- Keeps a battery pack from rattling in the pocket of a household floor robot.
- The pack is 134 × 37 × 37 mm and weighs 0.40 kg. Its long edges are rounded to 9 mm, so its top is flat over a strip 19 mm wide.
- It rests on a screwed cover. Between its top and the pocket's flat ceiling, 135 × 38 mm, there is a gap of 1.5 mm.
- The pack goes in from below, against the pad, which is glued to the ceiling, and is changed perhaps once in the robot's life.
- Worst load: the robot lies on its back and the pack's whole weight, 3.9 N, rests on the pad. Otherwise constant small vibration.
- Dry, warm from charging.
- 100,000 a year.

The pad only has to fill a 1.5 mm gap with some preload, so a flat piece of foam, die-cut from sheet with an adhesive back, does it. At 2 mm thick it is squeezed by a quarter, which holds the pack down on its cover and also takes up small differences between packs.

It is 80 × 28 mm. Because the pack's edges are rounded, about 25 mm of the width really touches. That gives 80 × 25 = 2,000 mm², and with the robot on its back 3.9 N / 2,000 mm² = 2 kPa, a light load for foam. A pad over the whole ceiling would only make the cover harder to close.

The corners are rounded to 3 mm, so that they don't lift as the pack slides in.

The model, in OpenSCAD:

```openscad
// Battery pad.

$fn = 96;

eps = 0.01;

size = [80, 28];
height = 2;
r = 3;

module rounded_rectangle(size, r) {
    offset(r = r)
        square([size[0] - 2 * r, size[1] - 2 * r], center = true);
}

module battery_pad() {
    linear_extrude(height = height)
        rounded_rectangle(size, r);
}

battery_pad();
```
